The lower hinge bracket of an oven door carries the door's whole weight, 12 kg, and stops its swing. Take the pivot axis and the door's underside as datums. A flanged bush, Ø10 outside, is pressed in from above; its flange and a shim fill the 2 mm between bracket and door. The cabinet's face is 30 mm behind the axis, with M5 threads 34 mm up and 8, 27 and 46 mm toward the door's middle. The door's rim passes 12 mm in front of that face, and its own face lies 18 mm in front of the axis. It must open past 180° and stop before 210°; a push of 30 N, 566 mm out, then acts on this bracket. Room: 16 mm outward of the axis, and 15 mm below the door to the bench. 1,200 a year.

Weight acts at the axis, and the screws sit higher, behind the door. An L-shaped bracket joins the two: a level plate under the door and a leg that rises between door and cabinet. I cut it from 4 mm S235 steel and bend it once. Leg and screw heads together take under 8 of the 12 mm.

The plate tapers from 70 mm at the bend to a nose of 10 mm radius round the bush. At the bend, 118 N × 26 mm on 70 × 4 gives 16 MPa.

The leg is also the stop. Its outer edge stands 13 mm outward of the axis, and the open door's face meets it at 205°. There 30 N × 566 mm over a lever of 23 mm presses with about 740 N, which the full thickness of the leg takes.

The bush's hole is reamed after bending, so that it stands true to the leg. The bracket is tumbled and chrome-plated, with the bore masked.

The part in CadQuery (millimetres):

```python
"""Lower hinge."""

import math
import cadquery as cq

PIVOT_Y = -30
HINGE_T, HINGE_NOSE, HINGE_SPAN, HINGE_LEG = 4, 10, (-57, 13), 38
HINGE_HOLES, HINGE_DROP = (-46, -27, -8), 24
HINGE_BUSH = (8, 10, 5.5, 15)
LOWER_HINGE_RISE = 12  # lengthens the leg, so that its holes stand 36 above the plate, and so 34 above the door's underside
CLEAR = {3: 3.4, 4: 4.5, 5: 5.5, 6: 6.6, 8: 9}


def polar(radius, degrees):
    return radius * math.cos(math.radians(degrees)), radius * math.sin(math.radians(degrees))


def make_hinge_bracket(longer):
    """Pivot plate, reamed for its bush, with a leg for the frame; the origin is on the pivot, on the side toward the door."""
    face = -PIVOT_Y
    root = face - 3 * HINGE_T
    reach = math.hypot(HINGE_SPAN[0], root)
    touch = math.degrees(math.atan2(root, HINGE_SPAN[0]) + math.acos(HINGE_NOSE / reach))
    plate = (
        cq.Workplane("XY")
        .moveTo(HINGE_SPAN[0], root)
        .lineTo(*polar(HINGE_NOSE, touch))
        .threePointArc(polar(HINGE_NOSE, (touch + 360) / 2), (HINGE_NOSE, 0))
        .lineTo(HINGE_SPAN[1], root)
        .close()
        .moveTo(0, 0)
        .circle(HINGE_BUSH[1] / 2)
        .extrude(-HINGE_T)
    )

    # Bent sheet: inside radius HINGE_T, outside radius 2 * HINGE_T
    top = HINGE_LEG + longer - HINGE_T
    bend = face - 2 * HINGE_T
    leg = (
        cq.Workplane("YZ", origin=(HINGE_SPAN[0], 0, 0))
        .moveTo(root, -HINGE_T)
        .lineTo(bend, -HINGE_T)
        .tangentArcPoint((face, HINGE_T), relative=False)
        .lineTo(face, top)
        .lineTo(face - HINGE_T, top)
        .lineTo(face - HINGE_T, HINGE_T)
        .tangentArcPoint((bend, 0), relative=False)
        .lineTo(root, 0)
        .close()
        .extrude(HINGE_SPAN[1] - HINGE_SPAN[0])
    )

    holes = (
        cq.Workplane("XZ", origin=(0, face, 0))
        .pushPoints([(x, HINGE_DROP + longer) for x in HINGE_HOLES])
        .circle(CLEAR[5] / 2)
        .extrude(HINGE_T)
    )
    return plate.union(leg).cut(holes)


result = make_hinge_bracket(LOWER_HINGE_RISE)
```
